- Closes the top of a spraying robot's mast and lets cold disinfectant mist out all round.
- Datum: the rim plane of the cone below, on the mast's axis.
- Cone: 105 mm outer radius at the rim. Inside the rim a step of 102 mm radius goes 1.2 mm down. The two parts are joined for good.
- Mist rises through a round throat 48.4 mm across, driven by a weak blower, so the outlet must not be narrower in area.
- What condenses should fall back into the cone.
- No finger 12 mm thick may enter.
- A hand may lean on it with 50 N.
- Room: up to 60 mm above the datum.
- Visible from all sides, white. 500 a year.

The throat's area is 1,840 mm², and a weak blower cannot afford less at the outlet. Four curved slots at 73 mm radius, each 72° long and about 5.7 mm wide at their narrowest, give 4 × 1.257 × 73 × 5.7 = 2,090 mm². They are too narrow for a finger.

I mould the dome in white ABS with a 2.5 mm wall. The slots run parallel to the axis and widen by about 1° a side toward the outside, so the mould's own steel forms them without slides.

Between slots stand webs 23 mm wide. A 50 N hand shears them with 50 / (4 × 23 × 2.5) = 0.2 MPa; bending comes on top and is to be tested.

The dome rises 41 mm, so condensate runs outward along its underside and drops into the cone. At the rim a lip of 101.7 mm radius reaches 1 mm into the step. It centres the dome with 0.3 mm of play and leaves room for cement.

The model, in FreeCAD:

```python
"""Head dome."""

from math import sqrt

import FreeCAD as App
import Part
from FreeCAD import Vector

MOULD_WALL = 2.5
HEAD_R = 105
HEAD_RIM = 1359
HEAD_TOP = 1400
HEAD_LAND = 1
HEAD_STEP = (1.5, 1.2)  # the dome sits in a step of the cone
NOZZLE_R = 73
NOZZLE_W = 5
NOZZLE_ANGLE = 72
NOZZLES = 4
DOME_H = HEAD_TOP - HEAD_RIM
DOME_R = (HEAD_R ** 2 + (DOME_H - HEAD_LAND) ** 2) / (2 * (DOME_H - HEAD_LAND))

ORIGIN = Vector(0, 0, 0)
AXIS = Vector(0, 0, 1)


def dome_body(inset=0):
    """The dome as a solid, on its rim at z = 0, with the lip that centres it; with an inset, the room inside."""
    lip, low = HEAD_R - 2 * HEAD_STEP[0] - 0.3, 0.2 - HEAD_STEP[1]
    edge = lip - 2 if inset else HEAD_R
    top = DOME_H - DOME_R + sqrt((DOME_R - inset) ** 2 - edge ** 2)
    middle = DOME_H - DOME_R + sqrt((DOME_R - inset) ** 2 - (edge / 2) ** 2)
    foot = [(edge + 0.05, low)] if inset else [(edge, 0), (lip, 0), (lip - 0.05, low)]
    arc = Part.Arc(Vector(0, 0, DOME_H - inset), Vector(edge / 2, 0, middle), Vector(edge, 0, top))
    points = [(edge, top), *foot, (0, low), (0, DOME_H - inset)]
    lines = Part.makePolygon([Vector(x, 0, z) for x, z in points])
    profile = Part.Face(Part.Wire([arc.toShape()] + lines.Edges))
    return profile.revolve(ORIGIN, AXIS, 360)


def dome_nozzles():
    """Curved slots, wider toward the outside."""
    points = [
        Vector(NOZZLE_R - NOZZLE_W / 2, 0, 0),
        Vector(NOZZLE_R + NOZZLE_W / 2, 0, 0),
        Vector(NOZZLE_R + NOZZLE_W / 2 + 0.7, 0, DOME_H),
        Vector(NOZZLE_R - NOZZLE_W / 2 - 0.7, 0, DOME_H),
    ]
    profile = Part.Face(Part.makePolygon(points + points[:1]))
    slot = profile.revolve(ORIGIN, AXIS, NOZZLE_ANGLE)
    return [slot.rotated(ORIGIN, AXIS, -NOZZLE_ANGLE / 2 + i * 360 / NOZZLES) for i in range(NOZZLES)]


dome = dome_body()
dome = dome.cut(dome_body(MOULD_WALL))
dome = dome.cut(dome_nozzles())

result = dome.removeSplitter()
Part.show(result)
```
